A rotary joint hangs from the end of a turning hollow shaft and feeds it vacuum and water. Its body must not turn along with the shaft, but nothing may press on it sideways or lengthwise, or its seal wears. It may swing up to 10°.

The body's lower face is the datum, with the shaft's axis at x = y = 0. The body is 44 mm across, and its hose port faces +x. Two M5 cap screws stand in that face at x = ±12, with heads 8.5 mm across and 5 mm high pointing down. The nearest fixed part that can hold a stay is a plate whose underside is at z = 80 and which starts at y = 103. It has M5 threads at x = ±12, y = 115. That plate is shifted up to 5 mm either way in y when a belt is tensioned. A guard of 1.5 mm sheet hangs under the plate and moves with it; a stay has to pass the guard's notch, which is 48 mm wide and starts at y = 86. The joint may drip. One per machine, 40 machines a year.

The joint needs a stop against turning that leaves it free otherwise. I fold a strip of 2 mm stainless 304, 44 mm wide, to a Z. Drips don't harm it, and two bends reach from the plate down to the joint.

The upper foot takes two M5 screws. The web stands at y = 90, clear of the joint's body. The lower leg passes 1.5 mm under the body and never touches its face.

The two screw heads ride in one slot at x = 0, which runs in y. For this I ask the joint's designer to hang the joint a quarter turn round, with its screws at y = ±12 and its hose port toward -y, away from the web. The body turns freely on the shaft, so only the hose's way changes; with its screws at x = ±12 the joint doesn't fit this stay. The slot has 36 mm between end centres, so each head can move 6 mm either way and keep its whole side play, and the plate's 5 mm shift leaves 1 mm of that. The lower leg reaches to y = -30, 6 mm past the slot's end.

Two close slots for screws at x = ±12 would press the joint sideways. With 0.1 mm of play on each side, a head would bind at 7° and bear only 1.5 mm off the shaft's axis, where 0.1 N m of drag can push with 65 N. In line with the slot the heads bear 12 mm off the axis, where the same drag pushes with 8 N. That much remains, since a head that stops the body must push on it.

The slot is 12 mm wide, which gives the heads 1.75 mm of play on each side and lets the body swing about 8°, within the 10° allowed. The play is for the plate: its bolts leave it 0.5 mm on each side, and if it is tensioned askew, that grows to 2 mm at the joint. A slot 10 mm wide would leave only 0.75 mm. The stay's own holes let it turn on its two M5 screws, by up to 2.4 mm at the joint, so the fitter centres the slot on the heads before tightening them. After each tensioning the fitter looks at the heads again, and squares the plate if both touch the same side of the slot. A single head there, or one on each side, only holds the drag.

The part in CadQuery (millimetres):

```python
"""Joint stay."""

import cadquery as cq

SHEET = 2
HUB_SPIGOT = 60
SEAT_FIT = 0.015
PAIR_SEAT = 0.004
SPIGOT_FIT = 0.02
CHUCK_Z = 990
CHUCK = [(260, 15), (210, 7)]  # wafer chuck 200: flat, 10 over the wafer
CHUCK_H = CHUCK[0][1] + CHUCK[1][1]
TABLE_H = 28
TABLE_Z = CHUCK_Z - CHUCK_H - TABLE_H
WORK_SHAFT = [(40, 14.5, 3), (40 + SEAT_FIT, 29.5, 2), (60, 75, 2), (70, 19, 4), (70 + PAIR_SEAT, 23, 0), (69.5, 136, 0),
              (70 + PAIR_SEAT, 22, 2), (80, 24, 2), (120, 16, 0), (HUB_SPIGOT - SPIGOT_FIT, 6, 2)]  # with the width of each undercut
WORK_SHAFT_Z = TABLE_Z - sum(step[1] for step in WORK_SHAFT[:-1])
DRIVE_Z = 575
TAKE_UP = 10
STAY_W, STAY_KNEE, STAY_END = 44, 90, 127
STAY_GAP, STAY_SLOT = 1.5, 12  # the heads of two screws ride in its slot, and keep the rotary joint from turning
STAY_SCREWS = [(-12, 115), (12, 115)]
UNION_L = 70
UNION_NECK = 16
UNION_SCREWS = [(0, -12), (0, 12)]  # in line with the slot: the joint hangs a quarter turn round
UNION_Z = WORK_SHAFT_Z - UNION_NECK - UNION_L
CLEAR = {3: 3.4, 4: 4.5, 5: 5.5, 6: 6.6, 8: 9, 10: 11, 12: 13.5, 16: 17.5}  # ISO 273

rise, low = DRIVE_Z - UNION_Z, -STAY_GAP - SHEET / 2
inner, outer = SHEET, 2 * SHEET  # bend radii
front, back = STAY_KNEE - SHEET / 2, STAY_KNEE + SHEET / 2  # faces of the upright

stay = (
    cq.Workplane("YZ")
    .moveTo(-30, low - SHEET / 2)
    .lineTo(back - outer, low - SHEET / 2)
    .tangentArcPoint((outer, outer))
    .lineTo(back, rise - SHEET - inner)
    .tangentArcPoint((inner, inner))
    .lineTo(STAY_END, rise - SHEET)
    .lineTo(STAY_END, rise)
    .lineTo(front + outer, rise)
    .tangentArcPoint((-outer, -outer))
    .lineTo(front, -STAY_GAP + inner)
    .tangentArcPoint((-inner, -inner))
    .lineTo(-30, -STAY_GAP)
    .close()
    .extrude(STAY_W / 2, both=True)
)

screw_holes = (
    cq.Workplane("XY", origin=(0, 0, rise))
    .pushPoints(STAY_SCREWS)
    .circle(CLEAR[5] / 2)
    .extrude(-SHEET)
)
slot = (
    cq.Workplane("XY", origin=(0, 0, -STAY_GAP))
    .slot2D(UNION_SCREWS[1][1] - UNION_SCREWS[0][1] + TAKE_UP + 2 + STAY_SLOT, STAY_SLOT, 90)
    .extrude(-SHEET)
)

result = stay.cut(screw_holes).cut(slot)
```
